- Last gear of a servo: turns the output shaft and carries its upper end.
- Heights are from the gear's underside, in mm.
- Pinion: 12 teeth, module 0.5, 20 degrees, shifted out by 0.5 module, 11 away, present from 0 to 4.5. Ratio 32 to 12.
- Brass shaft with a 25-tooth spline, 5.3 at the roots. Over the teeth it is 5.7 up to height 3.95, then 5.9 from there up. It is pressed in with retaining compound.
- Ball bearing 8 x 16 x 4, from 4.7 to 8.7; its inner ring turns with this part.
- O-ring 8 x 1 between 8.8 and 10.05, rubbing on this part. A fixed lip lies at 10.35.
- The case's outside is 10.1 from the axis.
- Torque 3.4 N m at stall, 0.8 N m steady; bearing load 520 N.
- 200,000 a year; mud outside the O-ring.

Gear, bearing journal and seal surface are one piece, so they run true to each other. Contact pressure of about 2,200 MPa at stall calls for case-hardened steel, and the hardened hub, ground to 8 mm, also suits the O-ring.

The 32 teeth are 4.5 mm wide and 16.5 mm across the tips, which leaves 1.85 mm a side for clearance and case wall. They are shifted in to match the pinion.

The splined hole grips the shaft only over the lowest 3.95 mm, 0.02 mm tight. The torque presses 3,400 / 2.75 = 1,240 N on 25 teeth of 0.2 x 3.95 mm, or 63 MPa, which brass bears. Above that the hub is bored to 6 mm, clear of the shaft, so the press does not swell the bearing's seat. The bore's floor stops against the full spline. The bore is open to the mud above the O-ring, so the retaining compound must seal the splines all round; it also holds the shaft against a pull. A 9.6 mm shoulder holds the bearing's inner ring 0.2 mm off the teeth.

The part in CadQuery (millimetres):

```python
"""Output gear, built up from its underside. Levels named _Z count from the case's upper seam, 3.25 below that underside."""

import math
import cadquery as cq

TOP_H = 10.5
LEAD_IN = 0.3
DECK_H = 2.4
DECK_Z = TOP_H + DECK_H
COLLAR_H = 1.5
COLLAR_LIP = 1.1
COLLAR_Z = DECK_Z + COLLAR_H
STAGES = {1: (0.3, 10, 25, 1.21), 2: (0.3, 13, 53, 1.21), 3: (0.3, 15, 51, 1.21), 4: (0.3, 14, 52, 3.04), 5: (0.5, 12, 32, 4.5)}
SHIFT, BACKLASH, PRESSURE_ANGLE = 0.5, 0.03, 20  # pinions are shifted out and wheels in
WHEEL_Z = {1: -4.9, 2: -3.3, 3: -1.7, 4: -0.1, 5: 3.25}  # underside of each stage's wheel
TOP_PLAY = 0.1
TOOTH_BREAK = 0.15
SPLINE_D, SPLINE_ROOT_D, SPLINE_TEETH, SPLINE_LAND = 5.9, 5.3, 25, 0.14  # 25T hobby servo spline
UPPER_BEARING = (8, 16, 4)  # 618/8, the open 688: bore, outside, width
UPPER_BEARING_Z = 7.95
HUB_RECESS = 0.3
HUB_Z, HUB_SHOULDER_D = COLLAR_Z - COLLAR_LIP + HUB_RECESS - 2 * TOP_PLAY, 9.6  # the output gear's hub runs in the bearing and the seal
HUB_BORE, GEAR_STOP_Z = 6, 7.2  # the hub is bored clear of the spline, so that the press fit does not swell its journal
GEAR_SEAT_D = 5.7
SPLINE_PRESS = 0.02


def tip_radius(stage, wheel):
    m, pinion_teeth, wheel_teeth, _ = STAGES[stage]
    return m * (wheel_teeth / 2 + 1 - SHIFT if wheel else pinion_teeth / 2 + 1 + SHIFT)


def tooth_gaps(module, teeth, shift, thinning, width):
    """The gaps between involute teeth, with a tooth on +x."""
    pitch_r, alpha = module * teeth / 2, math.radians(PRESSURE_ANGLE)
    base_r, root_r = pitch_r * math.cos(alpha), pitch_r + module * (shift - 1.25)
    end_r = pitch_r + module * (shift + 1.05)
    thickness = module * (math.pi / 2 + 2 * shift * math.tan(alpha)) - thinning

    def flank(r):
        roll = math.acos(min(base_r / r, 1))
        half = math.pi / teeth - thickness / (2 * pitch_r) - (math.tan(alpha) - alpha) + (math.tan(roll) - roll)
        return r * math.cos(half), r * math.sin(half)

    side = [flank(base_r + (end_r - base_r) * (k / 5) ** 1.5) for k in range(6)]
    other_side = [(x, -y) for x, y in reversed(side)]
    x, y = flank(root_r)
    gap = (
        cq.Workplane()
        .moveTo(x, y)
        .lineTo(*side[0])
        .spline(side[1:], includeCurrent=True)
        .threePointArc((end_r, 0), other_side[0])
        .spline(other_side[1:], includeCurrent=True)
        .lineTo(x, -y)
        .threePointArc((root_r, 0), (x, y))
        .close()
        .extrude(width)
        .val()
    )
    return cq.Workplane().polarArray(0, 180 / teeth, 360, teeth).eachpoint(lambda loc: gap.moved(loc))


def spline_outline(tip_d=SPLINE_D, less=0):
    """The corners of the spline's teeth, with a land at each tip and root; the tips may be turned down."""
    pitch = 2 * math.pi / SPLINE_TEETH
    tip, root = SPLINE_LAND / SPLINE_D, pitch / 2 - SPLINE_LAND / SPLINE_ROOT_D
    tip += (root - tip) * (SPLINE_D - tip_d) / (SPLINE_D - SPLINE_ROOT_D)
    tooth = [(SPLINE_ROOT_D, -root), (tip_d, -tip), (tip_d, tip), (SPLINE_ROOT_D, root)]
    return [((d - less) / 2 * math.cos(turn + k * pitch), (d - less) / 2 * math.sin(turn + k * pitch)) for k in range(SPLINE_TEETH) for d, turn in tooth]


def gear_profile():
    """Radius and height of each corner of the output gear's blank, from the end of its hub down to the rim."""
    hub_r, tip_r, width, c = UPPER_BEARING[0] / 2, tip_radius(5, True), STAGES[5][3], TOOTH_BREAK
    end, shoulder = HUB_Z - WHEEL_Z[5], UPPER_BEARING_Z - WHEEL_Z[5]
    return [(hub_r - c, end), (hub_r, end - 2 * c), (hub_r, shoulder), (HUB_SHOULDER_D / 2, shoulder), (HUB_SHOULDER_D / 2, width), (tip_r - c, width), (tip_r, width - c)]


module, _, teeth, width = STAGES[5]
length, tip_r = HUB_Z - WHEEL_Z[5], tip_radius(5, True)
gear = (
    cq.Workplane("XZ")
    .polyline([(0, length), *gear_profile(), (tip_r, TOOTH_BREAK), (tip_r - TOOTH_BREAK, 0), (0, 0)])
    .close()
    .revolve(360, (0, 0), (0, 1))
)
gear = (
    gear.faces(">Z")
    .workplane(origin=(0, 0, length))
    .cskHole(HUB_BORE, HUB_BORE + 2 * LEAD_IN, 90, depth=HUB_Z - GEAR_STOP_Z)
)
gear = gear.cut(cq.Workplane().polyline(spline_outline(GEAR_SEAT_D, SPLINE_PRESS)).close().extrude(length))
gear = gear.cut(tooth_gaps(module, teeth, -SHIFT, BACKLASH, width))

result = gear
```
